Three jaws slide in a drill chuck's slanted bores to clamp shanks of 1.5 to 13 mm, and this is the one at 90° round the axis, needed 200,000 times a year. Heights are in mm rearward from the closed tips: its 7.00 bore leans out 15° from the axis at height 0, its neighbours close against it at 120°, and it carries two carbide inserts 7 long and 1.84 wide, at 0.3 and 8.6, whose backs lie 1.97 from the chuck's axis. A nut at 37.3 to 43.7 pushes it forward with 2.2 kN through a conical right-hand thread of 1.6 lead (pitch radius 11.94 at 37.3, growing at 15°; thrust flanks square to the axis, one standing at 37.7 here), and after 22.2 of rearward travel the jaw must stop against the nut's front and stay ahead of a cap at 65.1 and inside a sleeve of 20.15 bore radius.

The jaw slides under load in a round bore, so it is a turned rod, 6.96 mm across for 0.04 mm play. 16MnCr5 gives hard teeth over a tough core.

- **Teeth:** they run from 15.1 to the tail at 42.6, so that at least three still mesh when closed. Each is about 0.9 mm thick at the root and 6.5 mm wide: 2,200 / (3 × 0.9 × 6.5) = 125 MPa mean shear. A 0.2 mm root radius eases the notch.
- **Phase:** the load flanks stand 0.08 mm ahead of the nut's, as running play, and lean 1.1° with its helix.
- **Stop:** the step at 15.1 meets the nut's front after 22.2 mm. The tail is then at 64.8, clear of the cap, and the teeth reach 19.6 mm from the chuck's axis, clear of the sleeve.
- **Front:** two facets at 120° meet the neighbouring jaws when the chuck is closed empty, which spares the carbide.
- **Groove:** 2 mm wide with its floor at 2.05 mm, leaving 0.08 mm for braze under and beside the inserts.

The part in FreeCAD (millimetres):

```python
"""Jaw A, closed: tips at z = 0, z rearward. Drawn leaning toward +x; it is turned 90 degrees about z to its place in the chuck."""

import FreeCAD as App
import Part
from FreeCAD import Vector
from math import radians, sin, tan

JAW_ANGLE = 15
JAW_PLACES = (90, 210, 330)
JAW_BORE = 7
JAW_D = JAW_BORE - 0.04
JAW_LENGTH, TAIL_Z = 46, 42.6  # the rod as cut, and its tail as faced: it clears sleeve and cap when open
JAW_RISE = 22.2  # opens to 13.2
TIP_FILLET = 0.5
FACET_ANGLE = 120
RIDGE_R = 1
GROOVE_W = 2
GROOVE_FLOOR_R = 2.05
SLOPE = tan(radians(JAW_ANGLE))
LEAD, LEAD_ANGLE, PITCH_R = 1.6, 1.1, 1.95  # the pitch cone's radius at the jaw tips
ADDENDUM, DEDENDUM, FLANK_PLAY = 0.35, 0.5, 0.08
ROOT_W, ROOT_FILLET, BACK_ANGLE, GAP_DEPTH = 0.35, 0.2, 38, 1.3
NUT_Z = 37.3
TEETH_Z = NUT_Z - JAW_RISE  # the step that stops the jaws when open
SLEEVE_R = 42.7 / 2


def pitch_r(z):
    return PITCH_R + z * SLOPE


def polygon_face(points, radius=0, rounded=()):
    """A polygon's face, with the corners whose indices are in rounded filleted."""
    corners, arcs = [], []
    for i, p in enumerate(points):
        if i not in rounded:
            corners.append((p, p))
            arcs.append(None)
            continue
        u = (points[i - 1] - p).normalize()
        v = (points[(i + 1) % len(points)] - p).normalize()
        half = u.getAngle(v) / 2
        start = p + u * (radius / tan(half))
        end = p + v * (radius / tan(half))
        middle = p + (u + v).normalize() * (radius / sin(half) - radius)
        corners.append((start, end))
        arcs.append(Part.Arc(start, middle, end).toShape())
    edges = []
    for i, (start, end) in enumerate(corners):
        if arcs[i]:
            edges.append(arcs[i])
        edges.append(Part.LineSegment(end, corners[(i + 1) % len(corners)][0]).toShape())
    return Part.Face(Part.Wire(edges))


def thread_gap():
    """A gap between two teeth, open toward +y; its load flank lies along the y axis."""
    points = [(0, 0), (GAP_DEPTH, 0), (GAP_DEPTH, ROOT_W + GAP_DEPTH * tan(radians(BACK_ANGLE))), (0, ROOT_W)]
    return polygon_face([Vector(0, y, z) for y, z in points], ROOT_FILLET, (0, 3))


def relief(front, rear):
    """The thread cut down to its root cone, from a wall at front."""
    points = [(pitch_r(z - ROOT_W) - DEDENDUM, z) for z in (rear, front)]
    points += [(SLEEVE_R, front), (SLEEVE_R, rear)]
    return polygon_face([Vector(0, y, z) for y, z in points], ROOT_FILLET, (1,))


def jaw_flanks(place):
    """Heights of a jaw's load flanks: a third of the lead further from jaw to jaw."""
    first = TEETH_Z + (JAW_RISE + LEAD * place / 360 - FLANK_PLAY) % LEAD
    return [first + k * LEAD for k in range(int((TAIL_Z - first) / LEAD) + 1)]


place = JAW_PLACES[0]

rod = polygon_face([Vector(0, 0, 0), Vector(JAW_D / 2, 0, JAW_D / 2 * SLOPE),
                    Vector(JAW_D / 2, 0, JAW_LENGTH), Vector(0, 0, JAW_LENGTH)], TIP_FILLET, (1,))
jaw = rod.revolve(Vector(0, 0, 0), Vector(0, 0, 1), 360)
jaw = jaw.rotated(Vector(0, 0, 0), Vector(0, 1, 0), JAW_ANGLE)

flanks, gap = jaw_flanks(place), thread_gap()
crest = [(pitch_r(z) + ADDENDUM, z) for z in (TAIL_Z, TEETH_Z)]
crest += [(SLEEVE_R, TEETH_Z), (SLEEVE_R, JAW_LENGTH), (1, JAW_LENGTH), (1, TAIL_Z)]
profiles = [polygon_face([Vector(0, y, z) for y, z in crest])]
for front, rear in ((TEETH_Z, flanks[0] + ROOT_W), (flanks[-1], JAW_LENGTH)):  # no part of a tooth is left at either end
    profiles.append(relief(front, rear))
for z in flanks[:-1]:  # the last gap lies within the rear relief
    profiles.append(gap.translated(Vector(0, pitch_r(z) - DEDENDUM, z)))
for profile in profiles:
    ring = profile.revolve(Vector(0, 0, 0), Vector(0, 0, 1), 360)
    # the teeth lean as the nut's thread does
    jaw = jaw.cut(ring.rotated(Vector(0, 0, NUT_Z), Vector(1, 0, 0), LEAD_ANGLE))

# two facets, the ridge between them, and the groove for the inserts
facet_slope = tan(radians(FACET_ANGLE / 2))
side = [(-JAW_BORE, JAW_BORE / 2 * facet_slope), (JAW_BORE / 2, JAW_BORE / 2 * facet_slope),
        (RIDGE_R, RIDGE_R * facet_slope), (RIDGE_R, GROOVE_W / 2), (GROOVE_FLOOR_R, GROOVE_W / 2)]
outline = side + [(x, -y) for x, y in reversed(side)]
facets = polygon_face([Vector(x, y, -1) for x, y in outline])
jaw = jaw.cut(facets.extrude(Vector(0, 0, JAW_LENGTH)))

result = jaw.removeSplitter()
Part.show(result)
```
